A grinder's motor swings on this shaft to tension the belt, by about 23 degrees in all and only when belt or roller is changed. The shaft stands out from a 5 mm steel wall. From the wall's outer face, two plain bushes of 25 mm bore and 20 mm length begin at 50 and at 171 mm. The belt pulls beyond the wall, so the near bush presses forward with about 0.9 kN and the far one backward with 0.7 kN. The motor must not slide off. One is needed for each of 400 machines a year, in dusty surroundings.

The far bush decides the size, since it works on the longest lever. I turn the shaft from S235, which welds well to the wall. The running part is 24.94 mm in diameter, so the bushes turn with 0.06 mm of play. At its root, 49.6 mm from the wall, 700 N x 131 mm / 1,520 mm³ gives 60 MPa.

From there to the wall I make it 50 mm thick. This boss spreads the moment into the thin sheet, and its shoulder locates the near bush. A 30 mm spigot, as long as the wall is thick, centres the shaft for welding. The end stands 0.4 mm past the far bush and has an M10 thread, so a washer can hold the motor on without pinching it.

CAD program (CadQuery, mm):

```python
"""Hinge shaft."""

import cadquery as cq

PITCH = 1.5
CORE = 8.5
DRILL_POINT = 0.3
TAP_ROOM = 3
HALF, WALL = 80, 5
PIVOT_D = 25
PIVOT_BOSS = 50
PIVOT_SPIGOT = 30
LUG_X = (-271, -150)
LUG_T = 20
LUG_PLAY = 0.4


def turned(*corners):
    """Revolves corners (r, z) about z."""
    return cq.Workplane("XZ").polyline(corners).close().revolve(360, (0, 0, 0), (0, 1, 0))


def tapped(d, top, depth):
    """Blind thread; the core hole runs on below it and ends in the drill's point."""
    core_end = top - depth - TAP_ROOM * PITCH
    return turned((0, top), (d / 2, top), (d / 2, top - depth), (CORE / 2, top - depth),
                  (CORE / 2, core_end), (0, core_end - DRILL_POINT * CORE))


shoulder, end, r = -HALF - LUG_X[1] - LUG_T - LUG_PLAY, -HALF - LUG_X[0] + LUG_PLAY, PIVOT_D / 2 - 0.03
shaft = turned(
    (0, -WALL), (PIVOT_SPIGOT / 2 - 1, -WALL), (PIVOT_SPIGOT / 2, 1 - WALL), (PIVOT_SPIGOT / 2, 0),
    (PIVOT_BOSS / 2, 0), (PIVOT_BOSS / 2, shoulder - 1), (PIVOT_BOSS / 2 - 1, shoulder),
    (r, shoulder), (r, end - 2), (r - 1, end), (0, end),
)

result = shaft.cut(tapped(10, end, 20))
```
